In the last stage of a planetary gearhead, three planets push a carrier round, and the carrier turns the output shaft. The datum is the shaft's shoulder, against which the carrier stops; rearward is positive.

1. The shaft's seat is 7.03 mm in diameter and runs from 0 to 3.9 mm.
2. Three hardened pins, 2.5 mm in diameter, lie 120 degrees apart on a 13.5 mm circle and run from 0 to 10 mm. They are held at this end only.
3. The planets, 5.8 mm wide, turn between 4.1 and 9.9 mm.
4. A fixed ring gear of 19.3 mm bore surrounds everything.
5. Peak torque is 0.5 N m, in both directions.
6. The pins' places set the mesh, and must be true to the shaft within 0.02 mm.

Each pin carries 0.5 / (3 x 0.00675) = 25 N, about 3 mm beyond the carrier's face, so the carrier has to grip it against tilting. A plain disc 3.9 mm thick does this. The peak pressure in a hole is about 22 MPa, which C45 takes without hardening.

I turn the disc from bar and ream the bore and all three pin holes in the same holding, because their relative places set the mesh. The pin holes are 2.485 mm, a 0.015 mm press. The bore is 7.0 mm, a 0.03 mm press on the shaft's seat, so no key is needed.

The outside is 18.6 mm, which leaves 0.35 mm to the ring's teeth all round and 1.3 mm of steel outside each pin. Between bore and pins there are 2 mm. The front edges of bore and rim are chamfered by 0.3 mm; the shaft enters from that side.

The model, in CadQuery:

```python
"""Output carrier. Origin: the middle of the rear face. z points forward, so the shaft's shoulder, the brief's datum, is at z = 3.9."""

import cadquery as cq

LEAD_IN = 0.3
PRESS = 0.015
MODULE = 0.3
SUN_TEETH = 24
PLANET_TEETH = 21
PLANETS = 3
PIN_CIRCLE = MODULE * (SUN_TEETH + PLANET_TEETH)
CARRIER_D = 18.6
OUT_CARRIER_T = 3.9
PIN_D = 2.5
SHAFT_SEAT_D = 7

thickness = OUT_CARRIER_T
bore = SHAFT_SEAT_D

disc = (
    cq.Workplane("XY")
    .circle(CARRIER_D / 2)
    .circle(bore / 2)
    .extrude(thickness)
    .faces(">Z")
    .edges()
    .chamfer(LEAD_IN)
)

pin_holes = (
    cq.Workplane("XY")
    .polarArray(PIN_CIRCLE / 2, 0, 360, PLANETS)
    .circle((PIN_D - PRESS) / 2)
    .extrude(thickness)
)

result = disc.cut(pin_holes)
```
